A caster wheel runs on a fixed axle in a welded fork. Something has to keep it central between the fork's legs.

- The axle is 40 mm in diameter and is pushed in from the side, through the fork and wheel.
- The legs' inner faces are 160 mm apart.
- The wheel's two sealed ball bearings have their outer faces 140 mm apart. Their inner rings, which stand still, have a shoulder 54 mm across; everything outside that turns.
- The wheel should have about 1 mm of side play in all, as the fork is a weldment.
- Worst side force, as the caster swings from rest: 33 kN scrubs at a friction of 0.7 on a mean radius of 16 mm, and the trail is 140 mm, so 2.6 kN toward one leg.
- Floors are mopped now and then.
- One on each side of the wheel; 240 a year.

The gap to fill is 160 - 140 = 20 mm. Taking off 1 mm of play and halving the rest gives two rings, each 9.5 mm long.

The ring may only touch the bearing's inner ring, so its outside is 52 mm, just inside the 54 mm shoulder; anything larger could rub on the seal. The 40.2 mm bore slides over the axle by hand.

Small chamfers on all edges guide the axle in and leave a contact face from 42.2 to 50 mm in diameter, or 565 mm². The 2.6 kN side force presses on it with 5 MPa, which C45 takes easily.

It is turned and parted off from bar, then faced on the second side so that both ends are parallel. Blackening gives light protection without changing the length.

The part in CadQuery (millimetres):

```python
"""Axle spacer."""

import cadquery as cq

HUB_L = 140
LEAD = 1  # lead-in chamfer of turned pieces
BALL = (40, 90, 23)
FORK_GAP = 160
END_PLAY = 1
SPACER_D = 52

SPACER_L = (FORK_GAP - HUB_L - END_PLAY) / 2

result = (
    cq.Workplane("XY")
    .circle(SPACER_D / 2)
    .circle((BALL[0] + 0.2) / 2)
    .extrude(SPACER_L)
    .edges("%CIRCLE")
    .chamfer(LEAD)
)
```
